Upper half of a folding drone arm; it holds the motor. Datum: pivot axis, x along the arm, floor z = 0, mm.
- Lower half: meets at z 17.4. Barrel radius 4.95; oval beam 7.2 × 5.6 overall; pod radius 4.15 at x 15.5. It offers a socket for a 1.2 peg, 1.65 deep, at (7.2, −1.5). Its sprung loop, inner radius 4.2, has a 40° window on the pod's outer side, closed above z 19.05. Its 5.2 sleeve rises to z 19.15.
- Body lug above: z 20.4. Pivot pin: 3.4 diameter.
- Open stop: radial face at −40°, radius 5.1 to 6.
- Motor: can 6 diameter, top at z 23.9, 0.8 shaft upward; it runs warm. Propeller hub from z 25.7.
- Two 0.5 wires run from pod to body, at 188° open, 78° folded.
- Loads at the pod: 10 N sideways, 10 N down.
- 800,000 a year.

The motor decides this half. A plain 6 mm bore would be loose or tight with every batch, so three narrow flats set at 5.97 mm grip the can inside a bore that otherwise clears it. A roof at the can's top stops it, with a 3.4 mm hole round the shaft. Four ports in the collar bare the can to the air. They open upward, so the ABS moulding needs no slide.

The barrel ends at z 20.25, 0.15 mm under the lug. Its 1 mm roof has a 3.6 mm bore that runs on the pin. Below the roof it is hollow, and a slot from 74° to 204° lets the wires out; its 130° covers the swing.

The beam is a channel with 1 mm walls. A radial shoulder at −40°, backed by a rib, meets the stop.

For closing, a peg locates the halves. A barb standing 0.3 mm proud snaps into the loop's window, overlapping it by 0.25 mm.

CAD program (OpenSCAD, mm):

```openscad
// Arm top.

$fn = 96;
eps = 0.01;

DRAFT = 1;
SLOPE = tan(DRAFT);
LEAD_IN = 0.3;
ARM_LENGTH = 15.5;
TOP_LUG_Z0 = 20.4;
SHROUD_R = 6;
STOP_ANGLE = 40;
STOP_H = 3.6;
BARREL_R = 4.95;
END_PLAY = 0.15;
BARREL_Z1 = TOP_LUG_Z0 - END_PLAY;
PIN_D1 = 3.4;
PIN_PLAY = 0.2;
BARREL_BORE_R = 3.95;
SLOT_ANGLES = [74, 204];  // the leads' way out of the barrel
ARM_SEAM_Z = 17.4;
ARM_W = 7.2;
ARM_H = 5.6;
ARM_ROUND = 2.5;
ARM_WALL = 1;
CEILING_Z = BARREL_Z1 - ARM_WALL;
POD_R = 4.15;
COLLAR_R = 3.95;
COLLAR_Z = 25;
COLLAR_HOLE_D = 3.4;
COLLAR_ROUND = 0.5;
PORT_W = 3.1;
PORT_Z = 20.8;
PORT_RING_R = 2.9;
PORT_FILLET = 1.2;
BARB_ANGLE = 34;
BARB_Z = 19;
BARB_H = 0.3;
PEG_AT = [7.2, -1.5];
PEG_D = 1.2;
PEG_H = 1.5;
MOTOR_D = 6;
MOTOR_L = 15;
MOTOR_Z = 8.9;
MOTOR_FIT = 0.03;
MOTOR_RELIEF = 0.14;

function polar(r, angle) = [r * cos(angle), r * sin(angle)];

// A solid of revolution about z, from the corners [r, z] of its section.
module turned(points, angle = 360) {
    rotate_extrude(angle = angle) polygon(points);
}

// A peg that points down, with its lead-in.
module peg(d, length) {
    turned([[0, 0], [d / 2 - 0.2, 0], [d / 2, LEAD_IN], [d / 2, length], [0, length]]);
}

// The upper half of the oval arm, extended below the seam on request.
module beam(inset, x0, x1, below = 0) {
    translate([x0, 0, ARM_SEAM_Z])
        rotate([90, 0, 90])
            linear_extrude(x1 - x0)
                intersection() {
                    offset(r = ARM_ROUND - inset)
                        square([ARM_W - 2 * ARM_ROUND, ARM_H - 2 * ARM_ROUND], center = true);
                    translate([-ARM_W, -below]) square([2 * ARM_W, ARM_H]);
                }
}

module stopped_beam() {
    difference() {
        union() {
            beam(0, 0, ARM_LENGTH);
            translate([0, 0, ARM_SEAM_Z])
                linear_extrude(STOP_H / 2)
                    polygon([
                        polar(BARREL_R - 0.4, -STOP_ANGLE),
                        polar(5, -STOP_ANGLE - 5),
                        polar(SHROUD_R, -STOP_ANGLE),
                        [7.5, 0.7 - ARM_W / 2]
                    ]);
        }
        translate([0, 0, ARM_SEAM_Z - ARM_H])
            linear_extrude(2 * ARM_H)
                polygon([[0, 0], [-eps, -9], polar(9, -STOP_ANGLE)]);
    }
}

// The tapered pod with its rounded top edge.
module pod() {
    h = COLLAR_Z - ARM_SEAM_Z;
    k = (POD_R - COLLAR_R) / h;
    translate([0, 0, ARM_SEAM_Z])
        rotate_extrude()
            hull() {
                polygon([[0, 0], [POD_R, 0], [0, h]]);
                translate([POD_R - k * (h - COLLAR_ROUND) - COLLAR_ROUND * sqrt(1 + k * k), h - COLLAR_ROUND])
                    circle(COLLAR_ROUND);
            }
}

// A section [r, z] swept through that angle round the pod's outer side.
module round_pod(angle, points) {
    translate([ARM_LENGTH, 0, 0]) rotate(-angle / 2) turned(points, angle);
}

// The drafted bore whose three parallel flats grip the can, with its lead-in.
module motor_seat() {
    r = (MOTOR_D + MOTOR_RELIEF) / 2;
    depth = MOTOR_Z + MOTOR_L - ARM_SEAM_Z;
    r_open = r + depth * SLOPE * 0.6;
    r_lead = MOTOR_D / 2 + 0.22;
    translate([ARM_LENGTH, 0, ARM_SEAM_Z]) {
        intersection() {
            translate([0, 0, -1])
                linear_extrude(depth + 2)
                    circle((MOTOR_D - MOTOR_FIT) / 2 / cos(60), $fn = 3);
            turned([[0, -eps], [r_open, -eps], [r_open, 0], [r, depth], [0, depth]]);
        }
        turned([[0, -eps], [r_lead, -eps], [r_lead, 0], [MOTOR_D / 2 - 0.07, 0.7], [0, 0.7]]);
    }
}

module port_window() {
    top = [[PORT_W / 2 + 0.2, PORT_Z + 5], [-PORT_W / 2 - 0.2, PORT_Z + 5]];
    hull() {
        offset(r = PORT_FILLET)
            offset(delta = -PORT_FILLET)
                polygon([[-PORT_W / 2, PORT_Z], [PORT_W / 2, PORT_Z], top[0], top[1]]);
        polygon([[0, PORT_Z + 2], top[0], top[1]]);
    }
}

module port() {
    difference() {
        rotate([90, 0, 90]) linear_extrude(POD_R + 0.5) port_window();
        cylinder(r = PORT_RING_R, h = 2 * COLLAR_Z);
    }
}

module channel() {
    difference() {
        beam(ARM_WALL, 0, ARM_LENGTH - POD_R - 0.05, eps);
        // boss of the peg, and a rib behind the shoulder
        translate([0, 0, ARM_SEAM_Z - 1])
            linear_extrude(3) {
                translate(PEG_AT) circle(PEG_D / 2 + 0.5);
                translate(PEG_AT + [0.6 - 6, -0.4 - 1]) square([6, 1]);
            }
    }
}

module pin_hole() {
    r = (PIN_D1 + PIN_PLAY) / 2;
    translate([0, 0, BARREL_Z1])
        turned([[0, -2], [r, -2], [r, -LEAD_IN], [r + LEAD_IN, 0], [r + LEAD_IN, eps], [0, eps]]);
}

module arm_top() {
    difference() {
        union() {
            translate([0, 0, ARM_SEAM_Z]) cylinder(r = BARREL_R, h = BARREL_Z1 - ARM_SEAM_Z);
            stopped_beam();
            translate([ARM_LENGTH, 0, 0]) pod();
            // Barb for the latch loop
            round_pod(BARB_ANGLE, [
                [POD_R - 0.3, ARM_SEAM_Z],
                [POD_R + 0.05, ARM_SEAM_Z],
                [POD_R + BARB_H, BARB_Z - 0.3],
                [POD_R + BARB_H, BARB_Z],
                [POD_R - 0.3, BARB_Z]
            ]);
        }
        // Seat of the 6 mm motor can, and four ports
        motor_seat();
        translate([ARM_LENGTH, 0, ARM_SEAM_Z - eps]) cylinder(d = COLLAR_HOLE_D, h = COLLAR_Z);
        translate([ARM_LENGTH, 0, 0])
            for (i = [0:3]) rotate(45 + 90 * i) port();
        // Way of the leads, bearing, peg
        channel();
        translate([0, 0, ARM_SEAM_Z - eps])
            cylinder(r = BARREL_BORE_R, h = CEILING_Z - ARM_SEAM_Z + eps);
        pin_hole();
        rotate(SLOT_ANGLES[0])
            turned([[3, ARM_SEAM_Z - eps], [6, ARM_SEAM_Z - eps], [6, CEILING_Z], [3, CEILING_Z]],
                   SLOT_ANGLES[1] - SLOT_ANGLES[0]);
    }
    translate([PEG_AT[0], PEG_AT[1], ARM_SEAM_Z - PEG_H]) peg(PEG_D, PEG_H + eps);
}

arm_top();
```
